A cross member under a log splitter carries the machine's weight out to a vehicle's hitch. Taking the beam's centreline as datum, it lies under a channel 156 mm wide, notched for a member 60 mm wide. On the right, a 50.8 mm square shank plugs into its end, and the receiver's mouth must stay at least 270 mm out, clear of the wheel. On the left, an M10 bolt for two safety chains crosses it level, 36 mm out and 11 mm below its middle; that end gets a 5 mm cover. The weight, 3,000 N with road shocks, acts 50 mm left of the centreline. Spray and salt; 3,000 a year.

Standard box section suits both neighbours. A 60 mm square tube with a 4 mm wall fills the notches and leaves 52 mm inside, so the 50.8 mm shank slides in with 1.2 mm of play before welding. The section's own weld bead, inside, can take up that play, so it is first ground flush over the 62 mm that the shank enters.

The right end is 280 mm out. Bending is greatest there: 3,000 N x 330 mm is about 1 kN·m, and the stress is 70 MPa in S355. The left end stops at 73 mm, so with its cover it is flush with the channel's side, and 37 mm of tube remain beyond the chain bolt. That makes 353 mm in all.

Besides that grinding, the only machining is the 11 mm hole through both side walls. The tube is hollow between them, so the chain bolt's nut must only be nipped up. It is sawn, ground, drilled, welded and powder-coated.

CAD program (CadQuery, mm):

```python
"""Hitch tube. z runs to the right from its left end, which is 73 mm left of the beam's centreline; y is up from its middle."""

import cadquery as cq

BEAM_Z = 139
PLATE = 6
HITCH = 60
HITCH_WALL = 4
HITCH_R = 9
HITCH_X = -73
HITCH_L = 353
HITCH_Z = BEAM_Z - 2 * PLATE - HITCH / 2
CHAIN_X, CHAIN_Z = -36, 86
CLEAR = {4: 4.5, 6: 6.6, 8: 9, 10: 11, 12: 13.5}


def box_tube(w, h, wall, r, length):
    outer = cq.Workplane("XY").rect(w, h).extrude(length).edges("|Z").fillet(r)
    inner = (
        cq.Workplane("XY")
        .rect(w - 2 * wall, h - 2 * wall)
        .extrude(length)
        .edges("|Z")
        .fillet(r - wall)
    )
    return outer.cut(inner)


chain_hole = (
    cq.Workplane("YZ", origin=(0, CHAIN_Z - HITCH_Z, CHAIN_X - HITCH_X))
    .circle(CLEAR[10] / 2)
    .extrude(HITCH, both=True)
)

result = box_tube(HITCH, HITCH, HITCH_WALL, HITCH_R, HITCH_L).cut(chain_hole)
```
